Where a 62 mm valve shaft leaves its housing, this part guides it and backs the rubber seal below. Heights count from the housing's flange face: the recess there is 82 mm across and 5.7 mm deep, and level with its floor lies the back of the seal's foot, 74 mm outside; a yoke stands on the flange face with a 74 mm bore, and should carry the part along when it is lifted off. The shaft moves 45 mm down and 6 mm up and must run on a split plastic ring, 1.5 mm thick and 6 mm wide, never on metal, while 10 bar of product pushes the seal upward over the area between 62 and 70 mm diameter. Splashes of product and cleaning liquid are normal.

The seal pushes up with π/4 × (70² − 62²) × 1 N/mm² = 830 N. A collar of 81.9 mm, 5.7 mm thick, fills the recess over the seal's foot and passes this force straight to the yoke standing on it.

Above the collar the body is 74.05 mm across, a light press in the yoke's 74 mm bore, so bearing and yoke come off together without a screw.

The groove for the plastic ring is 65.1 mm across and 6.2 mm wide. The ring then leaves the shaft 0.05 mm a side, while the 62.5 mm metal bore stays 0.25 mm away. About 4.5 mm of wall remain behind the groove.

It is turned from 316L, because product can reach it. Collar, body and groove are cut in one chucking, which keeps the guide true to the fit in the yoke.

The part in build123d (millimetres):

```python
"""Shaft bearing. Its z = 0 is the underside of the collar, 5.7 mm under the housing's flange face; names that end in _Z count from a level 264 mm under that face."""

from build123d import *

LOWER_LINE_Z, LINE_SPACING = 131, 85.3
UPPER_LINE_Z = LOWER_LINE_Z + LINE_SPACING
SEAT_LIFT = 6
SLIP = 0.1
RUN = 0.2
EDGE, LEAD = 0.5, 1.5  # broken edge, lead-in
BROKEN = -EDGE  # the chamfered corner of a half section
ROOM_HALF = 30
CEILING_Z = UPPER_LINE_Z + ROOM_HALF
VAULT_Z = CEILING_Z + SEAT_LIFT
FLANGE_Z = 264
SHAFT_SEAL_H = 6
GUIDE_T = 1.5
GUIDE_W = 6
UPPER_GUIDE_Z = 267
BALANCER_D = 62
GUIDE_GROOVE_D = BALANCER_D + SLIP + 2 * GUIDE_T
BEARING_D, BEARING_BORE, BEARING_COLLAR_D, BEARING_TOP_Z = 74, 62.5, 82, 279
BEARING_Z, BEARING_PRESS = VAULT_Z + SHAFT_SEAL_H, 0.05


def outline(points, datum=0, plane=Plane.XZ):
    """A half section through (radius, height), with the height datum at its origin. A third size rounds that corner or, if negative, chamfers it."""
    with BuildSketch(plane) as sketch:
        with BuildLine():
            Polyline([(p[0], p[1] - datum) for p in points], close=True)
        make_face()
        for r, z, size in (p for p in points if len(p) == 3):
            corner = sketch.vertices().sort_by_distance((r, z - datum, 0))[0]
            if size > 0:
                fillet(corner, size)
            else:
                chamfer(corner, -size)
    return sketch.sketch


def band(bore, outside, z, height):
    """The half section of a plain ring or groove."""
    return outline([(bore / 2, z), (outside / 2, z), (outside / 2, z + height), (bore / 2, z + height)])


datum, bore, collar, body = BEARING_Z, BEARING_BORE / 2, (BEARING_COLLAR_D - SLIP) / 2, (BEARING_D + BEARING_PRESS) / 2
with BuildPart() as part:
    revolve(outline([
        (bore, datum, -RUN), (collar, datum, BROKEN), (collar, FLANGE_Z, BROKEN), (body, FLANGE_Z),
        (body, BEARING_TOP_Z - LEAD), (body - EDGE, BEARING_TOP_Z), (bore, BEARING_TOP_Z, BROKEN)], datum))
    revolve(band(0, GUIDE_GROOVE_D, UPPER_GUIDE_Z - datum, GUIDE_W + RUN), mode=Mode.SUBTRACT)

result = part.part
```
